Behind a cabinet door, a turning hub must be kept from falling out of its back plate when the door is opened and the shaft slides out of it. This part closes the plate from the rear and gives the hub its rear bearing.

Datum: the plate's rear face, with distances measured rearward.

- Plate: a spigot with M34 x 1.5 outside thread, 9 long, inside a collar 40 across and 4 high.
- Hub: a flange 21 across, from 14.8 to 16.3. Behind it a nose 18 across reaches to 19.5 and must stay open to the shaft. The hub turns 90 degrees by hand. In a 3 mm door it sits 3 further forward, guided by the plate.
- Load: only the drag of the shaft and the hub's weight. It is tightened by hand.

Dry cabinet air. Plan for 50,000 a year.

The thread is given, so the part becomes a screwed cap. I mould it in polycarbonate on a core that unscrews. For that the bore beyond the thread must not be wider than the thread's crests, and I make it 32.2 mm.

The rim starts at 4 mm, where it meets the collar, and is 38 mm across, 1 mm inside the collar's edge all round. That leaves a 2 mm wall outside the 34 mm thread. The end wall is also 2 mm thick.

The inner floor lies at 16.5 mm, 0.2 mm behind the hub's flange: the hub turns freely but can't come out. The hole is 18.4 mm for the 18 mm nose, with 0.2 mm a side as a bearing in thin doors. The outside tapers by 1.5 degrees for release and ends in a 2 mm radius. If it were smooth and round all over, nothing would keep the cup from turning with the core as that unscrews. So the outside has twelve ribs for the cavity to hold, 0.5 mm high and 12 mm long from the rim, which ends them just short of the radius. They have the same taper, on their flanks too: 1.5 mm wide at the rim, they are still 0.9 mm wide at their ends, where a 1 mm rib would be down to 0.4 mm. At 39 mm across the rim they stay inside the collar's edge.

The part in build123d (millimetres):

```python
"""Cup. z = 0 is the plate's rear face and Z points forward, so places behind it have a negative z; the distances below are positive."""

from build123d import *

FIT = 0.2
SKIN = 2
COLLAR_H = 4
CUP_D = 38
CUP_END = 18.5
CUP_THREAD = 34
CUP_BORE = 32.2
SPIGOT_END = 9
HUB_NOSE = 18
RIBS = 12
RIB_W = 1.5  # at the rim
RIB_H = 0.5
RIB_L = 12


def down(z):
    """A sketch plane that faces the back; its y runs against Y."""
    return Plane((0, 0, z), x_dir=(1, 0, 0), z_dir=(0, 0, -1))


with BuildPart() as cup:
    with BuildSketch(down(-COLLAR_H)):
        Circle(CUP_D / 2)
    extrude(amount=CUP_END - COLLAR_H, taper=1.5)
    fillet(cup.edges().sort_by(Axis.Z)[0], 2)
    # Ribs, rooted in the wall, by which the cavity holds the cup while the core unscrews
    with BuildSketch(down(-COLLAR_H)), PolarLocations(CUP_D / 2 - RIB_H, RIBS):
        Rectangle(4 * RIB_H, RIB_W)
    extrude(amount=RIB_L, taper=1.5)
    Hole(CUP_THREAD / 2, SPIGOT_END + 1)  # M34 x 1.5
    with BuildSketch(down(-SPIGOT_END)):
        Circle(CUP_BORE / 2)
    extrude(amount=CUP_END - SKIN - SPIGOT_END, taper=1.5, mode=Mode.SUBTRACT)
    Hole(HUB_NOSE / 2 + FIT, CUP_END)

result = cup.part
```
